- One sheet of a servo rotor's core, 110 mm long. The core carries the magnets and takes their torque to the shaft.
- Shaft seat: 36.07 mm js6, steel, without a key. Peak torque 60 N m, up to 4,000 rpm, at over 100 °C.
- Magnets: ten round the core, each 15.5 mm wide and 4.5 mm thick in its middle, flat below and domed above. Their crowns must lie 31 mm from the axis.
- The magnets are glued on and wrapped with a band; they need guiding sideways while the glue sets.
- The axis starts and stops often, so low inertia helps.
- Sheets for 5,000 rotors a year.

The magnets turn with the core, so the field in it changes far less than in the stator. Plain M400-50A sheet, 0.5 mm thick, is enough, and 220 make the core. Bore, holes and outline are stamped at one station, so that they run true to each other.

- Ten flats lie 26.5 mm from the axis; with 4.5 mm of magnet the crowns reach 31 mm.
- Ridges 0.8 mm high stand between the flats. Each bed is 15.6 mm wide, 0.1 more than the magnet, and guides it while the glue sets.
- The bore is 36 mm. Held within 0.035 mm, it keeps 0.027 to 0.113 mm of press on the shaft, which carries the torque.
- Ten 6 mm holes lie under the magnets' middles, where the flux parts to both sides. They take about 0.24 kg out of the core and 1.2 kg cm² off its inertia.

CAD program (build123d, mm):

```python
"""Rotor lamination."""

import math
from build123d import *

POLES = 10
CORE_SHEET_T = 0.5
MAGNET_AT = 26.5
MAGNET_W = 15.5
MAGNET_PLAY = 0.1
RIDGE_H = 0.8
CORE_BORE = 36
LIGHTEN_R, LIGHTEN_D = 22.2, 6


def turned(x, y, degrees):
    c, s = math.cos(math.radians(degrees)), math.sin(math.radians(degrees))
    return x * c - y * s, x * s + y * c


def outline(corners, plane=Plane.XY):
    """A face from corners (x, y) or (x, y, radius)."""
    if sum(a[0] * b[1] - b[0] * a[1] for a, b in zip(corners, corners[1:] + corners[:1])) < 0:
        corners = corners[::-1]
    with BuildSketch(plane) as sketch:
        with BuildLine():
            radii = [c[2] if len(c) > 2 else 0 for c in corners]
            if any(radii):
                FilletPolyline([c[:2] for c in corners], radius=radii, close=True)
            else:
                Polyline([c[:2] for c in corners], close=True)
        make_face()
    return sketch.sketch


def core_corners():
    """Ten flats for the magnets, with a ridge between each two."""
    half = (MAGNET_W + MAGNET_PLAY) / 2
    pole = [(MAGNET_AT + RIDGE_H, -half), (MAGNET_AT, -half), (MAGNET_AT, half), (MAGNET_AT + RIDGE_H, half)]
    return [turned(u, v, 360 * k / POLES) for k in range(POLES) for u, v in pole]


with BuildPart() as sheet:
    with BuildSketch():
        add(outline(core_corners()))
        Circle(CORE_BORE / 2, mode=Mode.SUBTRACT)
        with PolarLocations(LIGHTEN_R, POLES):
            Circle(LIGHTEN_D / 2, mode=Mode.SUBTRACT)
    extrude(amount=CORE_SHEET_T)

result = sheet.part
```
